Inside a toy quadcopter, one part closes the battery bay from above and carries the electronics. Positions are x, y from the craft's middle (y toward the tail), heights from the floor.

The lower shell offers bosses for 1.4 mm screws at (0, -17.5), (-23, -11.7) and (-23, 3.7), at z = 87.05, and at (±17.2, 42), up to z = 91.35. The cell, 25 mm wide, slides in below z = 86.3. The flight board has holes at (±16, ±17) with soft grommets of 2.8 mm bore, 6.4 mm tall, to be squeezed by 0.6 mm whatever the screwdriver does. A battery socket, 6 × 3.6 mm, snaps into a 0.9 mm panel at (10, 44.5), and its plug is pushed up from below with 10 N. The bay door's latch, 10 mm wide, hooks forward of an edge at y = 47.5. Its hinge pegs, 1.8 mm thick, lie at y = 32, z = 75.85 and reach out to x = ±14.7, in slots that are open upward until you close them. The shut door's front face stands at y = 31.25 at its top, z = 86.75, and you must stop it there. A slide switch at (-23, -4), top at z = 80.85, must be kept down. Weight matters. 100,000 a year, in moulds without slides.

Seven jobs meet here, so I make a 1 mm plate with large windows and put material only where a force runs. It is moulded in PA6, because the board's posts are just 2.7 mm thick at the tip, with 0.8 mm of wall round a 1.1 mm pilot, and the latch rubs on an edge.

The posts stand 5.8 mm high. The board's screws tighten on them, so a 6.4 mm grommet is always squeezed by 0.6 mm. Behind the bay, a rib joins the two stern screws. If it took the plug's 10 N alone, it would bend with 10 × 7.2 × 27.2 / 34.4 = 57 N mm. With the plate it is 3.6 mm deep and 1 mm thick, which gives 26 MPa. A second rib stiffens the latch's edge and shares that load. Ribs under the plate guide the cell and have ramps at their ends. A wing on the side reaches over the switch, and two fingers hold it down. Two more close the hinge's slots.

CAD program (FreeCAD, mm):

```python
"""Bay lid."""

import math
import FreeCAD as App
import Part
from FreeCAD import Vector

WALL = 0.75
PLATE = 0.9
LID = 1
SHORT_SCREW = (1.4, 5)
PILOT_14 = 1.1
CLEAR_14 = 1.6
BOSS_14 = 3.2
BELLY_Z = 74
STERN_Z = 86.3
RIB = 0.85
BAY_WIDTH = 26.4
BAY_FRONT = -15.5
BAY_FLOOR = BELLY_Z + PLATE
LID_Z = STERN_Z + WALL
LID_FRONT = -19.5
LID_BAR_Y = 8
LID_REAR = 53
HINGE_Y = 32
HINGE_Z = BAY_FLOOR + 0.95
HINGE_D = 1.8
PEG_LENGTH = 1.5
DOOR_LEAN = 0.15
LATCH_WIDTH = 10
CATCH_Y = 47.5
POWER_PLUG = (10, 44.5)
POWER_SEAT_Z = LID_Z + 0.6
BOARD_PITCH = (32, 34)
DAMPER_D = 4.2
DAMPER_HEIGHT = 6.4
DAMPER_SQUEEZE = 0.6
POST_D = 2.8
POST_TOP = LID_Z + LID + DAMPER_HEIGHT - DAMPER_SQUEEZE
SWITCH_AT = (-23, -4)
BLISTER_Z = 76.5
SWITCH_SIZE = (3.7, 8.6, 3.6)
POWER_SOCKET_SIZE = (6, 3.6, 5.5)
LID_SCREWS = [(0, BAY_FRONT - 2), *[(SWITCH_AT[0], SWITCH_AT[1] + way * 7.7) for way in (-1, 1)]]
STERN_SCREWS, STERN_BOSS_TOP = [(17.2, 42), (-17.2, 42)], LID_Z + 4.3


def post(at, d, root, tip, draft=0.5):
    """A round boss, pin or cored hole from the height root to the height tip, where it is d across."""
    base, way, length = Vector(at[0], at[1], root), Vector(0, 0, tip - root), abs(tip - root)
    if not draft:
        return Part.makeCylinder(d / 2, length, base, way)
    wide = d / 2 + length * math.tan(math.radians(draft))
    return Part.makeCone(wide, d / 2, length, base, way)


def pad(at, length, width, root, tip, draft=0.5):
    """A rib, block or pocket from the height root to the height tip, where it measures length x width."""
    more = abs(tip - root) * math.tan(math.radians(draft))
    wires = []
    for z, grow in ((root, more), (tip, 0)):
        x, y = length / 2 + grow, width / 2 + grow
        corners = [(-x, -y), (x, -y), (x, y), (-x, y), (-x, -y)]
        wires.append(Part.makePolygon([Vector(at[0] + u, at[1] + v, z) for u, v in corners]))
    return Part.makeLoft(wires, True, True)


def slab(at, length, width, r=0):
    """A piece of the lid's plate, or a window in it, with corners of radius r."""
    box = Part.makeBox(length, width, LID, Vector(at[0] - length / 2, at[1] - width / 2, LID_Z))
    return box.makeFillet(r, [e for e in box.Edges if e.BoundBox.ZLength > LID / 2]) if r else box


def slot(y, pitch, d):
    """A piece of the lid's plate with round ends, pitch between their centres."""
    x, r = pitch / 2, d / 2
    a, b = Vector(-x, y - r, LID_Z), Vector(x, y - r, LID_Z)
    c, d = Vector(x, y + r, LID_Z), Vector(-x, y + r, LID_Z)
    wire = Part.Wire([
        Part.LineSegment(a, b).toShape(),
        Part.Arc(b, Vector(x + r, y, LID_Z), c).toShape(),
        Part.LineSegment(c, d).toShape(),
        Part.Arc(d, Vector(-x - r, y, LID_Z), a).toShape(),
    ])
    return Part.Face(wire).extrude(Vector(0, 0, LID))


BOARD_HOLES = [(x * BOARD_PITCH[0] / 2, y * BOARD_PITCH[1] / 2) for x, y in ((1, -1), (-1, -1), (-1, 1), (1, 1))]

top, stern_x, stern_y = LID_Z + LID, *STERN_SCREWS[0]
switch_x, switch_y = SWITCH_AT

# The plate
plate = slab((0, (LID_FRONT + LID_REAR) / 2), BAY_WIDTH + 2.2, LID_REAR - LID_FRONT, 1)
pieces = [slab((0, (HINGE_Y - 2 + LID_REAR) / 2), BAY_WIDTH + 4.4, LID_REAR - HINGE_Y + 2, 1)]
pieces += [slot(way * BOARD_PITCH[1] / 2, BOARD_PITCH[0], DAMPER_D + 0.8) for way in (-1, 1)]
pieces += [post(at, DAMPER_D + 1, LID_Z, top, 0) for at in STERN_SCREWS]
# the wing over the switch, and its tie; the lead is laid in from the side
pieces += [slab(SWITCH_AT, 5.8, 19.2, 1), slab((switch_x + 5.5, switch_y), 11, 4)]

windows = [slab((switch_x - 1.3, switch_y), 5, 6.2)]
windows += [post(at, CLEAR_14, LID_Z, top, 0) for at in LID_SCREWS]
windows += [slab((0, LID_BAR_Y + way * 22.5 / 2), BAY_WIDTH - 5.4, 20, 3) for way in (-1, 1)]
windows.append(slab((0, HINGE_Y + 4.2), BAY_WIDTH - 5, 6.5, 2))
windows.append(slab((0, CATCH_Y - 2.5), LATCH_WIDTH + 0.8, 5))  # the barb's window
plate = plate.multiFuse(pieces).removeSplitter().cut(windows)

# What stands on the plate or hangs from it, and the holes through both
solids, holes = [], []

# ribs that lead the plug's push to the screws; the rear one is the latch's catch
solids.append(pad((0, stern_y - 1.2), 2 * stern_x, LID, top, top + 2.6))
solids.append(pad((0, CATCH_Y + LID / 2 + 0.03), BAY_WIDTH + 3.4, LID, top, top + 2.6))
for way in (-1, 1):
    # ribs that take the door's push when it is forced past its stop
    at = (way * (BAY_WIDTH + 2.6) / 2, (HINGE_Y - 2 + CATCH_Y) / 2 + 0.3)
    solids.append(pad(at, LID, CATCH_Y - HINGE_Y + 2, top, top + 2.6))
    at = (way * (BAY_WIDTH - 2) / 2, (LID_FRONT + HINGE_Y) / 2 + 2)
    solids.append(pad(at, LID, HINGE_Y - LID_FRONT + 2, top, top + 1.1))

for at in STERN_SCREWS:  # caps over the stern's bosses
    solids.append(post(at, DAMPER_D + 0.9, top, STERN_BOSS_TOP + LID))
    holes.append(post(at, BOSS_14, LID_Z, STERN_BOSS_TOP))
    holes.append(post(at, CLEAR_14, LID_Z, STERN_BOSS_TOP + 2, 0))

for at in BOARD_HOLES:  # the board's screws tighten on these, which sets the dampers' squeeze
    solids.append(post(at, POST_D - 0.1, top, POST_TOP))
    holes.append(post(at, PILOT_14, POST_TOP, POST_TOP - SHORT_SCREW[1] - 0.6, 0))

# the socket snaps in from above, clear of the battery's way
length, width, _ = POWER_SOCKET_SIZE
solids.append(pad(POWER_PLUG, length + 2.8, width + 3.2, top, POWER_SEAT_Z + PLATE))
holes.append(pad(POWER_PLUG, length + 0.2, width + 0.2, LID_Z, top + 1, draft=0))
holes.append(pad(POWER_PLUG, length + 1.4, width - 0.8, LID_Z, POWER_SEAT_Z, draft=0))

solids.append(pad((switch_x + 2.25, switch_y), LID, 16.5, top, top + 2.4))
for way in (-1, 1):  # fingers that hold the switch down
    at = (switch_x, switch_y + way * 7.8 / 2)
    solids.append(pad(at, 3, 1.3, LID_Z, BLISTER_Z + WALL + SWITCH_SIZE[2], draft=1))

for way in (-1, 1):  # fingers that close the door's slots
    at = (way * (BAY_WIDTH + PEG_LENGTH + 0.1) / 2, HINGE_Y)
    solids.append(pad(at, 1.2, HINGE_D - 0.1, LID_Z, HINGE_Z + HINGE_D / 2 + 0.1))

# the door shuts against this
solids.append(pad((0, HINGE_Y - HINGE_D / 2 + DOOR_LEAN - 0.53), 8, 1, LID_Z, STERN_Z, draft=0))

for way in (-1, 1):  # ribs over the battery, with ramps at their ends
    x = way * (BAY_WIDTH - 4) / 2 - RIB / 2
    points = [(-18, LID_Z), (-15, STERN_Z), (15, STERN_Z), (18, LID_Z), (-18, LID_Z)]
    side = Part.Face(Part.makePolygon([Vector(x, LID_BAR_Y + y, z) for y, z in points]))
    solids.append(side.extrude(Vector(RIB, 0, 0)))

result = plate.multiFuse(solids).removeSplitter().cut(holes).removeSplitter()
Part.show(result)
```
